Fitters need to see which fibre is which, so each split leg of the cord gets a small tag to print a letter on. It should slide along the leg to wherever it can be read, and never get lost.

The leg is 2.0 mm in diameter, and 2.5 mm where heat-shrink covers it near the plug. On the plug side the leg ends at a boot whose tail is 4.4 mm across. On the other side the two legs join into a flat cord, 2.0 by 4.1 mm. The tag is threaded on before the plug is fitted. Indoor use; 800,000 a year, at the lowest price that does the job.

A plain ring that is trapped by its neighbours needs no fastening. I cut it from extruded PVC sleeving, which is cheap and takes print.

The bore is 3.2 mm. That clears the heat-shrink by 0.35 mm a side, so the tag slides freely over the whole leg, but neither the 4.4 mm boot nor the 4.1 mm cord can enter it. It stays between the two.

The wall is 0.6 mm, which makes the outside 4.4 mm, the same as the boot's tail. The length of 7.5 mm gives room for a letter. One section throughout means one cut per piece and no mould.

The model, in OpenSCAD:

```openscad
// Marker.

$fn = 96;

marker_d = 4.4;
marker_wall = 0.6;
marker_l = 7.5;

eps = 0.01;

module marker(start, length, d, wall) {
    translate([start, 0, 0])
        rotate([0, 90, 0])
            difference() {
                cylinder(h = length, d = d);
                translate([0, 0, -eps])
                    cylinder(h = length + 2 * eps, r = d / 2 - wall);
            }
}

marker(start = -marker_l / 2, length = marker_l, d = marker_d, wall = marker_wall);
```
